Four of these carry the upper body of a reception robot over its base, across an open slot through which a laser scanner looks. The lower plate is 4 mm thick with its top at z = 0. The upper plate is 5 mm thick with its underside at z = 43. Both have 6.6 mm holes at the corners of a 300 × 310 mm rectangle.

The scanner's axis lies about 151 mm from the two nearest corners, and whatever stands there hides part of its view. A person may push the body sideways with 100 N, 920 mm above the upper plate. The slot is open to view, and its inside is black. Twenty a year.

At the lower plate the push makes 97 N m. Over 300 mm and two spacers a side that is about 161 N of pull or thrust in each, which is little for an M6 thread. The diameter is therefore a compromise between a steady seat and a clear view. At 20 mm the ends give a seat 19 mm across inside their chamfers, and the nearest spacers hide about 7.6° each. A thicker column would hide more.

Each is aluminium bar, faced to 43 mm and tapped M6 at both ends. The threads are 14 mm deep with 3 mm more of drilled hole, which leaves 9 mm solid in the middle. M6 × 16 screws through the plates enter 11 to 12 mm. Black paint matches the slot.

The model, in OpenSCAD:

```openscad
// Deck spacer.

$fn = 96;
eps = 0.01;

THREAD = 6;
PITCH = 1;
LEAD_IN = 0.5;  // chamfer round the column's ends
MIDDLE_Z = 230;
MIDDLE_T = 4;
MIDDLE_TOP = MIDDLE_Z + MIDDLE_T;
PILLAR_TAP = 14;
DECK_Z = 277;
SPACER_D = 20;

SPACER_L = DECK_Z - MIDDLE_TOP;
TAP_RUN_OUT = 3;  // a blind hole is drilled this much deeper than it is tapped

function column_profile(diameter, length) = [
    [0, 0],
    [diameter / 2 - LEAD_IN, 0],
    [diameter / 2, LEAD_IN],
    [diameter / 2, length - LEAD_IN],
    [diameter / 2 - LEAD_IN, length],
    [0, length]
];

// A blind tapped hole that runs down from the origin.
module tapped(thread, depth) {
    core = thread - PITCH;
    translate([0, 0, -depth])
        cylinder(d = thread, h = depth + eps);
    translate([0, 0, -depth - TAP_RUN_OUT])
        cylinder(d = core, h = depth + TAP_RUN_OUT);
}

// A turned post, tapped at both ends.
module column(diameter, length, thread = THREAD, depth = PILLAR_TAP) {
    difference() {
        rotate_extrude()
            polygon(column_profile(diameter, length));
        rotate([180, 0, 0])
            tapped(thread, depth);
        translate([0, 0, length])
            tapped(thread, depth);
    }
}

column(SPACER_D, SPACER_L);
```
